In an electric cylinder, a pair of angular-contact bearings, 72 mm outside and 38 wide together, sits against a shoulder in a housing bore of 72. This part must hold the pair there against 18 kN of thrust that pushes it out of the bore. Taking the housing's face as datum, the outer rings end 4 mm inside, and up to 0.5 deeper if the pair is short. The housing has four M8 threads on an 88 mm circle. A drive case 18 mm thick bolts to the same face; its 102 mm bore must be centred on the bearings by this part. A locknut 45 mm across turns in the middle, and a belt pulley's rim begins 27 mm out from the face. Each year 120 are needed.

All the thrust passes through this ring into its screws, so it must clamp the bearings and never bottom on the housing. It is turned from C45, with spigot, flange and bore cut in one chucking, because the same piece centres the case on the bearings.

The spigot is 71.94 mm across and 5 high, against a depth of 4, so the 12 mm flange stands 1 mm off the housing. With a pair 0.5 short there is still 0.5 left, and no shim is needed. The 62 mm bore presses only on the outer ring and clears the locknut.

Four M8 screws at 20 N m give 4 × 20/(0.2 × 0.008) = 50 kN, nearly three times the thrust. The flange is 101.9 mm across for the case's 102 bore. Gap, flange and screw heads add up to 21 mm, 6 short of the pulley's rim.

CAD program (FreeCAD, mm):

```python
"""Bearing ring. z = 0 is the flange's inner face, 1 mm outside the housing's face; +z points into the housing."""

import math
import FreeCAD as App
import Part
from FreeCAD import Vector

LEAD_IN = 0.5
CLEAR = {5: 5.5, 6: 6.6, 8: 9, 10: 11, 16: 17.5}
SCREW_BEARING = (30, 72, 19)            # two 7306-B-2RS, opposed
SCREW_SEAL = (40, 62, 7)                # a seal beyond the bearings, not in this ring: only its 62 is used, for the ring's bore
RING_D, RING_T, RING_SPIGOT, RING_PCD = 102, 12, 5, 88


def circle_of(pcd, angles=(45, 135, 225, 315), at=(0, 0)):
    return [(at[0] + pcd / 2 * math.cos(math.radians(a)), at[1] + pcd / 2 * math.sin(math.radians(a))) for a in angles]


def half_section(points):
    """The (radius, z) outline of a turned piece."""
    return Part.Face(Part.makePolygon([Vector(r, 0, z) for r, z in points + points[:1]]))


def flange_profile(d, thickness, spigot_d, spigot):
    """Outside of a flange whose spigot points to +z from z = 0."""
    r, s, c = d / 2, spigot_d / 2, LEAD_IN
    return [(r - c, -thickness), (r, c - thickness), (r, -c), (r - c, 0), (s, 0), (s, spigot - c), (s - c, spigot)]


RING_SCREWS = circle_of(RING_PCD)
RING_OUTSIDE = flange_profile(RING_D - 0.1, RING_T, SCREW_BEARING[1] - 0.06, RING_SPIGOT)
RING_INSIDE = [(SCREW_SEAL[1] / 2 + LEAD_IN, RING_SPIGOT), (SCREW_SEAL[1] / 2, RING_SPIGOT - LEAD_IN), (SCREW_SEAL[1] / 2, -RING_T)]

ring = half_section(RING_OUTSIDE + RING_INSIDE).revolve(Vector(0, 0, 0), Vector(0, 0, 1), 360)
for x, y in RING_SCREWS:
    ring = ring.cut(Part.makeCylinder(CLEAR[8] / 2, RING_T + 2, Vector(x, y, -RING_T - 1)))

result = ring
Part.show(result)
```
